We need 1,280 small covers a year to keep mud off the wheel bearings of a tracked robot.

Measure from the bearing's outer face, which is flush with the end of the turning wheel. The bearing is a sealed 6205. Its inner ring stands still and is 33.6 mm across on the outside; its outer ring is 52 mm and turns. The wheel's seat has a chamfered mouth 54 mm wide. A fixed 25 mm axle passes through. The frame's flat side, or a shim on it, lies 8 mm out from the bearing.

The cover also passes on the force that clamps frame, inner rings and axle together; take 30 kN. It comes from an M12 bolt of class 10.9 in each end of the axle. It must not touch anything that turns. Stones, water and a pressure washer all get at it.

This is a spacer and a shield in one, turned from 6061-T6 and painted. The bore and the two clamped faces are masked, since paint under the clamping force would creep and slacken the bolts. Its total thickness is the 8 mm between bearing and frame or shim.

A boss of 32 mm diameter, 1.5 mm high, bears on the inner ring only, since that ring ends at 33.6 mm. With its edges broken by 0.4 mm and the ring's corner by 1 mm, about 192 mm² remain in contact, so 30 kN gives 156 MPa. That is under two thirds of the alloy's yield strength, which is at least 240 MPa. The bolts must be held to that 30 kN, about 70 Nm: tightened fully for their class, they would give some 60 kN and 310 MPa, and crush the boss.

Beyond the boss, the disc widens to 64 mm. It covers the 54 mm seat mouth by 5 mm all round and stays 1.5 mm off the turning wheel. The narrow gap stops stones, and the disc keeps a water jet from striking the seal head-on, while the bearing's own seal keeps out splashes and grit. The gap is open all round, though: a pressure washer aimed into it along the frame can still force water past the seal, so its lance must be kept off there.

The bore is 25.1 mm, so the cap slides onto the axle by hand. It must stay bare for that, since paint 0.05 mm thick would take up all of the play. No screw is needed, because the clamping force holds it.

The model, in CadQuery:

```python
"""Mud cap."""

import cadquery as cq

MUD_CAP_T = 8
WHEEL_BEARING = (25, 52, 15)
AXLE_D = 32
CAP_D = 64


def make_mud_cap():
    """Its boss bears on the bearing's inner ring; its rim shields the seal."""
    return (
        cq.Workplane("XY")
        .circle(AXLE_D / 2)
        .extrude(1.5)
        .faces(">Z")
        .workplane()
        .circle(CAP_D / 2)
        .extrude(MUD_CAP_T - 1.5)
        .faces(">Z")
        .workplane()
        .hole(WHEEL_BEARING[0] + 0.1)
        .faces("<Z or >Z")
        .edges()
        .chamfer(0.4)
    )


result = make_mud_cap()
```
